This is the lower shell of a survey boat that weighs up to 190 kg laden and runs at 8 knots in salt water and sun; 20 are needed a year. With x from the bow, y to starboard and z from the keel's underside, its rim spans x 30 to 3526 and 834 mm, in a plane falling 1.25° aft from z 620, and is bonded into a ring. It takes M8 keel bolts at x 1550, 1800, 2050, 2290, 2436, 2486, 3074 and 3100; a drive unit with M8 bolts at 120 × 56 round x 2718 and a 30 mm plug passage at 2740; an upright 44 mm rudder tube at 3200; a 51 mm transducer at (2450, −62), an M63 well at (2450, 62) and an M50 plug at (2568, −66), with flanges up to 84 mm; an M6 U-bolt, 38 centres, on the stem at z 514; and an M16 transom outlet at y 170, 38 below the rim.

At 20 a year, a shell this size has to come off cheap tooling, so I thermoform it in ASA, which stands sun and salt water. The wall is 4 mm; frames bonded inside will have to stiffen it.

The sides narrow towards the bottom, the transom leans 5°, and the corners round it have a 22 mm radius, so the shell leaves its plug.

The bottom has a flat plank about 260 mm wide amidships. The outermost flange reaches 108 mm from the centreline, so every fitting in the bottom seats on a flat face. The plank is level at z 326, then rises at 2.75°. From x 2365 aft it is a true plane, where the drive unit, the through-hull fittings and the rudder tube sit.

The rim is trimmed in one plane to suit the ring. M8 bolts get 9 mm holes. The rudder tube gets 46 mm, so that it can be lined up before it is bonded.

CAD program (FreeCAD, mm):

```python
"""Hull, drawn from the sheer: the origin lies at x 0, z 626 of the brief's datum, and x falls 1.25° aft, so that the rim is level here at z -6.5."""

import math
import FreeCAD as App
import Part
from FreeCAD import Vector

LENGTH = 3556
SHEER_AT_BOW, SHEER_FALL = 626, 1.25  # the sheer is one plane; the hull is trimmed parallel to it, RIM below
PLAN = [(95, 54), (640, 21), (1630, 6.2), (12200, 0), (7100, -6.4)]  # the flange's edge from the stem aft: radius, heading at its end
FLANGE_OUT = 30
FLANGE_T = 10
FLANGE_REBATE = 6.15
REBATE_GLUE = 0.15
SEAL_GAP = 5
FLANGE_TOP = SEAL_GAP / 2 + FLANGE_T
RIM = FLANGE_TOP - FLANGE_REBATE + REBATE_GLUE  # the shells' edges lie this far from the sheer
EYE_SPAN = 38
HULL_T = 4
HULL_EDGE = 22  # radius round the transom
KEEL_LINE, RUN_START, RUN_ANGLE, RUN_BLEND = 326, 2220, 2.75, 290  # the bottom is level, then rises in a straight run
FOREFOOT = 1120  # from the stem head to where the stem meets the level bottom
HULL_ROWS = [(30, 0.70, 0.48, 0.34, 0.20, 0.45, 0.85), (500, 0.78, 0.62, 0.42, 0.23, 0.48, 0.86), (1300, 0.90, 0.86, 0.56, 0.30, 0.56, 0.90), (2200, 0.94, 0.94, 0.66, 0.34, 0.62, 0.96), (3700, 0.95, 0.93, 0.70, 0.36, 0.62, 0.98)]
HULL_SWEEP = (0.09, 0.24, 0.52, 1)  # how far each line starts aft of the stem head, as a share of the forefoot
TRANSOM_LEAN = 5
CLEAR = {3: 3.4, 4: 4.5, 5: 5.5, 6: 6.6, 8: 9, 12: 12.5, 16: 16.5, 24: 24.5, 40: 40.5, 50: 50.5, 63: 63.5}
STEM_EYE_V = 0.21
OUTLET = (170, -45)
KEEL_BOLT_X = (1550, 1800, 2050, 2290, 2436, 2486, 3074, 3100)  # on the centreline
POD_X = 2632
STRUT_AT = 86
POD_DUCT_AT = 108
POD_GLAND_HOLE = 30
PAD_BOLTS = (120, 56)
RUDDER_X = 3200
TUBE_D = 44
TUBE_PLAY = 2
TRANSDUCER, TRANSDUCER_D = (2450, -62), 51
WELL = (2450, 62)
WELL_THREAD = (63, 32)
COOLER = (2568, -66)
COLD_PLUG_D = 50


def sin(degrees):
    return math.sin(math.radians(degrees))


def cos(degrees):
    return math.cos(math.radians(degrees))


def tan(degrees):
    return math.tan(math.radians(degrees))


def pos(x, y, z=0):
    return App.Placement(Vector(x, y, z), App.Rotation())


def plane(origin, x_dir, z_dir):
    return App.Placement(origin, App.Rotation(x_dir, z_dir.cross(x_dir), z_dir, "ZXY"))


SHEER = App.Placement(Vector(0, 0, SHEER_AT_BOW), App.Rotation(Vector(0, 1, 0), SHEER_FALL))
FLIP = App.Placement(Vector(), App.Rotation(Vector(1, 0, 0), 180))


def to_port(p):
    return Vector(p.x, -p.y, p.z)


def fair(rows, x):
    """The values at x on smooth curves through rows of (x, values...), level at both ends."""
    x = min(max(x, rows[0][0]), rows[-1][0])
    k = max(i for i in range(len(rows) - 1) if rows[i][0] <= x)
    step = rows[k + 1][0] - rows[k][0]
    t = (x - rows[k][0]) / step
    slope = lambda i, c: (rows[i + 1][c] - rows[i - 1][c]) / (rows[i + 1][0] - rows[i - 1][0]) * step if 0 < i < len(rows) - 1 else 0
    return [(1 + 2 * t) * (1 - t) ** 2 * rows[k][c] + t * (1 - t) ** 2 * slope(k, c) + t * t * (3 - 2 * t) * rows[k + 1][c] + t * t * (t - 1) * slope(k + 1, c) for c in range(1, len(rows[0]))]


def plan_at(run, inset=0):
    """The point that lies inset from the starboard edge, run along it from the stem (port if negative), and the way outward."""
    left, point, heading = abs(run), Vector(), 90
    outward = lambda a: Vector(-sin(a), cos(a), 0)
    for radius, end in PLAN:
        turn = min(math.degrees(left / radius), heading - end)
        point = point + (outward(heading - turn) - outward(heading)) * radius
        left, heading = left - math.radians(turn) * radius, heading - turn
    point = point + Vector(cos(heading), sin(heading), 0) * left - outward(heading) * inset
    return (point, outward(heading)) if run >= 0 else (to_port(point), to_port(outward(heading)))


PLAN_RUNS = [0]
for (radius, end), (_, start) in zip(PLAN, [(0, 90), *PLAN]):
    PLAN_RUNS.append(PLAN_RUNS[-1] + radius * math.radians(start - end))


def run_to(x):
    """How far along the edge a place on its straight aft part lies."""
    return PLAN_RUNS[-1] + (x - plan_at(PLAN_RUNS[-1])[0].x) / cos(PLAN[-1][1])


def stations(end, count):
    """Runs from the stem to end, close together at the bow."""
    return [end * (0.1 * k / count + 0.9 * (k / count) ** 2) for k in range(count + 1)]


def bottom(x):
    """Height of the hull's underside on the keel plank."""
    past = x - RUN_START + RUN_BLEND / 2
    return KEEL_LINE + tan(RUN_ANGLE) * (0 if past < 0 else past ** 2 / (2 * RUN_BLEND) if past < RUN_BLEND else x - RUN_START)


def hull_point(run, v):
    """A point of the hull's skin: v is 0 on the rim and 1 on the edge of the keel plank."""
    rim = plan_at(run, FLANGE_OUT)[0] - Vector(0, 0, RIM)
    *shares, topside, bilge = fair(HULL_ROWS, rim.x)
    lag = FOREFOOT * max(0, 1 - (rim.x - FLANGE_OUT) / 2600) ** 2
    keel_x = rim.x + lag
    depth = lambda x: SHEER.inverse().multVec(Vector(x, 0, bottom(keel_x) + (bottom(keel_x + 1) - bottom(keel_x)) * (x - keel_x)))
    guides = [rim]
    for share, sweep, deep in zip(shares, HULL_SWEEP, (topside, bilge, 1, 1)):
        floor = depth(rim.x + lag * sweep)
        guides.append(Vector(rim.x + (floor.x - rim.x) * deep, rim.y * share, rim.z + (floor.z - rim.z) * deep))
    return sum((p * (math.comb(4, k) * v ** k * (1 - v) ** (4 - k)) for k, p in enumerate(guides)), Vector())


def hull_inward(run, v):
    inward = (hull_point(run, v + 0.001) - hull_point(run, v - 0.001)).cross(hull_point(run + 0.5, v) - hull_point(run - 0.5, v))
    return inward * (1 / inward.Length)


def spline(points, first, last, parameters):
    """The cubic curve that passes the points at the parameters, with first and last as its derivatives at the ends."""
    u = [parameters[0]] * 3 + parameters + [parameters[-1]] * 3
    rows = [(points[0] + first * ((u[4] - u[3]) / 3), 0)]
    for m, point in enumerate(points[1:-1], 4):
        before = (u[m + 1] - u[m]) ** 2 / ((u[m + 1] - u[m - 1]) * (u[m + 1] - u[m - 2]))
        after = (u[m] - u[m - 1]) ** 2 / ((u[m + 1] - u[m - 1]) * (u[m + 2] - u[m - 1]))
        pole, share = rows[-1]
        rest = 1 - before - after - before * share
        rows.append(((point - pole * before) * (1 / rest), after / rest))
    poles = [points[-1], points[-1] - last * ((u[-4] - u[-5]) / 3)]
    for pole, share in reversed(rows):
        poles.append(pole - poles[-1] * share)
    poles.append(points[0])
    curve = Part.BSplineCurve()
    curve.buildFromPolesMultsKnots(poles[::-1], [4] + [1] * (len(points) - 2) + [4], parameters, False, 3)
    return curve


def hull_body(wall, above):
    """The hull as a solid, wall inside its skin, carried on to a height above the rim."""
    runs, end = stations(run_to(LENGTH + 60), 48), LENGTH + 50
    skin = lambda run, v: hull_point(run, v) + hull_inward(run, v) * wall
    lines = [[skin(run, k / 16) for run in runs] for k in range(17)]
    ways = [skin(run, -0.01) - skin(run, 0.01) for run in runs]
    for height in (above / 2, above):
        lines = [[skin(run, 0) + way * ((height - RIM - skin(run, 0).z) / way.z) for run, way in zip(runs, ways)], *lines]
    halves = []
    for line in lines:
        last = line[-1] - line[-2]
        points = [*line[:-1], line[-1] + last * ((end - line[-1].x) / last.x)]
        first = Vector(0, (line[1].y - line[0].y) / runs[1], 0)
        halves.append(spline(points, first, last * (1 / (runs[-1] - runs[-2])), runs).toShape())
    starboard = Part.makeLoft([Part.Wire([half]) for half in halves], False, False, False, 8).Faces[0]
    port = starboard.mirror(Vector(), Vector(0, 1, 0))
    stem, *between, aft = sorted(starboard.Edges, key=lambda e: e.CenterOfMass.x)
    plank, top = sorted(between, key=lambda e: e.CenterOfMass.z)
    decks = [edge.Curve.makeRuledSurface(edge.mirror(Vector(), Vector(0, 1, 0)).Edges[0].Curve).toShape() for edge in (top, plank, aft)]
    skins = Part.makeCompound([starboard, port.Faces[0], *decks])
    skins.sewShape()
    solid = Part.makeSolid(skins.Shells[0])
    transom = plane(Vector(LENGTH - FLANGE_OUT - wall / cos(TRANSOM_LEAN), 0, -RIM), Vector(0, 1, 0), Vector(cos(TRANSOM_LEAN), 0, -sin(TRANSOM_LEAN)))
    body = solid.cut(Part.makeBox(1000, 1000, 1000, Vector(-500, -500, 0)).transformed(transom.toMatrix()))
    face = max(body.Faces, key=lambda f: f.CenterOfMass.x)
    return body.makeFillet(HULL_EDGE - wall, sorted(face.Edges, key=lambda e: e.CenterOfMass.z)[:-1])


def under(places):
    """The same places, facing the other way."""
    return [place * FLIP for place in places]


def seen_from(frame, places):
    return [frame.inverse() * place for place in places]


def on(frame, points, z=0):
    return [frame * pos(x, y, z) for x, y in points]


def corners(length, width):
    return [(x * length / 2, y * width / 2) for x in (-1, 1) for y in (-1, 1)]


def on_plank(x, y=0):
    """A place on the underside of the keel plank, with z square to it and into the hull."""
    return App.Placement(Vector(x, y, bottom(x)), App.Rotation(Vector(0, 1, 0), -math.degrees(math.atan(bottom(x + 0.5) - bottom(x - 0.5)))))


def on_transom(y, h):
    """A place on the transom of the deck, or of the hull if h is negative: x across, y up and z outward."""
    lean = math.copysign(TRANSOM_LEAN, h)
    origin = Vector(LENGTH - FLANGE_OUT - (abs(h) - RIM) * tan(TRANSOM_LEAN), y, h)
    return plane(origin, Vector(0, 1, 0), Vector(cos(lean), 0, sin(lean)))


def legs(places, span):
    return [place * pos(side * span / 2, 0) for place in places for side in (-1, 1)]


STEM_EYE = plane(hull_point(0, STEM_EYE_V), hull_inward(0, STEM_EYE_V).cross(Vector(0, 1, 0)), hull_inward(0, STEM_EYE_V) * -1)
POD_SEAT, POD_GLAND = on_plank(POD_X + STRUT_AT), on_plank(POD_X + POD_DUCT_AT)
POD_BOLTS = on(POD_SEAT, corners(*PAD_BOLTS))
KEEL_BOLTS = [on_plank(x) for x in KEEL_BOLT_X]
STOCK = pos(RUDDER_X, 0, 0)


def through(places, d, t):
    """Holes through a shell whose face is at the places."""
    return [Part.makeCylinder(d / 2, t + 4, Vector(0, 0, -t - 2)).transformed(place.toMatrix()) for place in places]


HULL_HOLES = []
for places, d in (
    (KEEL_BOLTS + POD_BOLTS, CLEAR[8]), ([POD_GLAND], POD_GLAND_HOLE), ([on_plank(*TRANSDUCER)], TRANSDUCER_D), ([on_plank(*WELL)], CLEAR[WELL_THREAD[0]]),
    ([on_plank(*COOLER)], CLEAR[COLD_PLUG_D]), ([STOCK * pos(0, 0, bottom(RUDDER_X))], TUBE_D + TUBE_PLAY)):
    HULL_HOLES += through(under(seen_from(SHEER, places)), d, HULL_T)
HULL_HOLES += through(legs([STEM_EYE], EYE_SPAN), CLEAR[6], HULL_T + 1) + through([on_transom(*OUTLET)], CLEAR[16], HULL_T)

hull = hull_body(0, 20).cut(hull_body(HULL_T, 35))
hull = hull.cut(Part.makeBox(LENGTH + 200, 1000, 100, Vector(-100, -500, -RIM)))
hull = hull.cut(HULL_HOLES)

result = hull
Part.show(result)
```
